- Job: the removable upper half of a clamp that holds a spray drone's arm tube to its body. Each arm has two clamps, 48 mm apart.
- Datum: the tube's axis; y across it, z up.
- Tube: 40 mm outside, aluminium, 1.5 mm wall.
- Lower half: its top face is at z = -0.4, with M3 threads 8 mm deep at y = ±23.5.
- Upper body plate: 2.5 mm thick, its underside at z = 24. It has 3.4 mm holes at y = ±16 and 4 mm key holes at y = ±23.5, and is fixed to this part.
- The clamp must be tightened with that plate in place.
- Load: at full throttle the tube lifts the outer cap with 1.4 kN.
- Outdoors, wet. 2,400 a year.

The cap must pull the tube down, carry the upper plate and leave its clamp screws reachable.

It is one profile, milled from flat 6061-T6 bar, faced to 8 mm and anodised. Its lower faces stop 0.4 mm above the axis, so a 0.8 mm gap remains and the screws grip the tube.

The M3 screws sit in counterbores 6 mm deep, under the plate's key holes. The sides are 27 mm from the axis at the waist. At that width a counterbore would keep only 0.5 mm of wall, so the head flares to 33 mm.

The plate's threads are at y = ±16, where there is depth for 7 mm of thread; over the tube's middle only 4 mm of metal is left. That crown is the weakest section. The plate screwed across it shares the bending, and the pair needs a load test at 1.4 kN.

The model, in CadQuery:

```python
"""Arm cap."""

import math
import cadquery as cq

ARM_Z = 444
THREADS = {3: (0.5, 2.5, 3.4), 4: (0.7, 3.3, 4.5), 5: (0.8, 4.2, 5.5)}
M3_CLEAR = THREADS[3][2]
M3_COUNTERBORE = 6
PLATE_Z, PLATE_T = 417, 3
DECK_Z = PLATE_Z + PLATE_T
CLAMP_T, CLAMP_GAP = 8, 0.8
CLAMP_HALF = ARM_Z - DECK_Z
CLAMP_WAIST, CLAMP_FOOT, CLAMP_BAR = 27, 33, 6
CLAMP_SCREW_Y = 23.5
TOP_SCREW_Y = 16
CLAMP_COUNTERBORE = 6
TUBE_D = 40


def tan(degrees):
    return math.tan(math.radians(degrees))


def both_sides(half):
    """A whole outline from its right half."""
    return [*half, *[(-x, y) for x, y in half[::-1]]]


def tapped_hole(d, depth):
    """A blind thread, with its tap drill two pitches deeper."""
    pitch, drill, _ = THREADS[d]
    floor = depth + 2 * pitch
    return (
        cq.Workplane("XZ")
        .polyline([(0, 0), (d / 2, 0), (d / 2, -depth), (drill / 2, -depth), (drill / 2, -floor), (0, -floor - drill / 2 / tan(70))])
        .close()
        .revolve(360, (0, 0), (0, 1))
    )


flare = CLAMP_HALF - CLAMP_BAR
waist_top = flare - (CLAMP_FOOT - CLAMP_WAIST)
half = [(CLAMP_WAIST, CLAMP_GAP / 2), (CLAMP_WAIST, waist_top), (CLAMP_FOOT, flare), (CLAMP_FOOT, CLAMP_HALF)]

cap = (
    cq.Workplane("YZ")
    .polyline(both_sides(half))
    .close()
    .extrude(CLAMP_T / 2, both=True)
    .edges(cq.selectors.BoxSelector((-CLAMP_T, -CLAMP_FOOT, waist_top - 1), (CLAMP_T, CLAMP_FOOT, waist_top + 1)))
    .fillet(6)
    .cut(cq.Workplane("YZ").circle(TUBE_D / 2).extrude(CLAMP_T, both=True))
)

cap = (
    cap.faces(">Z")
    .workplane(origin=(0, 0, CLAMP_HALF))
    .pushPoints([(0, -CLAMP_SCREW_Y), (0, CLAMP_SCREW_Y)])
    .cboreHole(M3_CLEAR, M3_COUNTERBORE, CLAMP_COUNTERBORE)
)

for y in (-TOP_SCREW_Y, TOP_SCREW_Y):
    cap = cap.cut(tapped_hole(3, 7).translate((0, y, CLAMP_HALF)))

result = cap
```
